A cabinet door of thin folded sheet, 840 × 990 mm, bows away from its sponge seal. Design the horizontal stiffener that goes inside it, near the top and again near the bottom.

Measure from the door's lock-side edge. The doorway that the stiffener dips into runs from 44 to 796 mm. Two upright stiffeners, 20 mm wide, butt against it with their centres at 117 and 760 mm. Behind the door's sheet only 24 mm are free: the fixed hanger of its check rope comes that near, about 460 mm along, at the upper stiffener's height.

The seal pushes back with 0.1 N/mm along the door's 840 mm edge, and it is squeezed by only 0.8 mm. The stiffener should therefore bend by less than half of that. It joins the back of a stainless door in a cabinet that gets washed down. Sixty are needed each year.

The seal's push is small, 840 × 0.1 = 84 N, but the sheet may give only 0.4 mm. Stiffness decides, not strength.

A 20 × 20 × 2 mm square tube in 304 has a second moment of about 7,270 mm⁴. With the load spread over its 724 mm and free ends, it bends 5 × 84 × 724³/(384 × 193,000 × 7,270) = 0.30 mm. That meets the limit before the sheet itself helps. The 20 mm width also matches the uprights, so their ends weld on flush. Its 20 mm depth stops 4 mm short of the check rope's hanger.

It starts 50 mm from the lock-side edge and ends at 774 mm. That leaves 6 and 22 mm to the doorway and passes both uprights. The tube is sawn square, with no holes, and the same length fits top and bottom. In stainless it can be welded straight to the door.

The model, in OpenSCAD:

```openscad
// Door rail. It runs along z, and z = 0 is its lock-side end.
// DOOR_RAIL_Y counts from the cabinet's side, 20 mm outside the door's lock-side edge.

$fn = 96;

RIB = 20;
RIB_WALL = 2;
RIB_R = 3;
DOOR_RAIL_Y = [70, 794];

module rounded(w, h, r) {
    offset(r = r)
        square([w - 2 * r, h - 2 * r], center = true);
}

module square_tube(length, size, wall, r) {
    linear_extrude(height = length)
        difference() {
            rounded(size, size, r);
            rounded(size - 2 * wall, size - 2 * wall, r - wall);
        }
}

square_tube(DOOR_RAIL_Y[1] - DOOR_RAIL_Y[0], RIB, RIB_WALL, RIB_R);
```
